A porcelain insulator is held at its waist by a ring made of two of these parts, facing each other. The ring is the only link to the pole.

- The seat is 65 mm in diameter and may stray by 2 mm either way. Its straight length is 28 mm, between sheds of 91 mm diameter.
- A steel strap, 34 mm wide and 8 thick, is welded to the back of one of the two at mid-height, sloping 20 degrees.
- Through the strap comes a moment of 52 N m that tries to tip the insulator, from a conductor pull of 250 N at 206 mm below the ring's middle.
- The ring must grip with about 3 kN in all and be closed with hand tools.
- Outdoors, unpainted, for years.
- 60,000 a year; both must come off one tool.

Two identical halves in 3 mm S355, blanked and formed in one stroke, then zinc-coated after the strap is welded on. The width is 25 mm, which stays clear of the shed roots on a 28 mm seat.

Each half wraps 156 degrees and turns out into two flat ears. The ears of the two halves stand 4 mm apart, so the ring still closes if the porcelain is 2 mm small. An M6 bolt goes through each pair, 47 mm from the centre. The ear's flat starts at 38 mm, which leaves 9 mm to the bolt's centre, enough for its head. The ears' corners are rounded by 3 mm.

The sheet behind the strap is the weak spot: I estimate it near yield at the full 52 N m, so that pull has to be tested.

CAD program (OpenSCAD, mm):

```openscad
// Band. The gap between the ears of the two halves takes up the scatter of the porcelain.

$fn = 96;

seat_d = 65;
seat_r = seat_d / 2;
band_t = 3;
band_w = 25;
band_gap = 4;
band_span = 116;
band_bolt_y = 47;
m6_hole = 6.6;
eps = 0.01;

ear_x = (band_gap + band_t) / 2;
ear_r = 1.5 * band_t;
ring_r = seat_r + band_t / 2;
wrap = acos((ear_x + ear_r) / (ring_r + ear_r));
bend_x = ear_x + ear_r;
bend_y = (ring_r + ear_r) * sin(wrap);

// Points of an arc, without its last one
function arc(c, r, from, to) =
    [for (i = [0 : $fn - 1])
        let (a = from + (to - from) * i / $fn)
        c + r * [cos(a), sin(a)]];

// One skin of the band, at distance d from its centre line
function skin(d) = concat(
    [[ear_x + d, -band_span / 2 - eps]],
    arc([bend_x, -bend_y], ear_r - d, 180, 180 - wrap),
    arc([0, 0], ring_r + d, -wrap, wrap),
    arc([bend_x, bend_y], ear_r - d, 180 + wrap, 180),
    [[ear_x + d, bend_y], [ear_x + d, band_span / 2 + eps]]
);

module band_section() {
    outer = skin(band_t / 2);
    inner = skin(-band_t / 2);
    polygon(concat(outer, [for (i = [len(inner) - 1 : -1 : 0]) inner[i]]));
}

// The band seen along x: rounded ear ends and bolt holes
module band_outline() {
    difference() {
        offset(r = band_t) offset(delta = -band_t)
            square([band_span, band_w], center = true);
        for (y = [-band_bolt_y, band_bolt_y])
            translate([y, 0]) circle(d = m6_hole);
    }
}

intersection() {
    linear_extrude(band_w + 2 * eps, center = true) band_section();
    rotate([90, 0, 90]) linear_extrude(seat_r + 2 * band_t) band_outline();
}
```
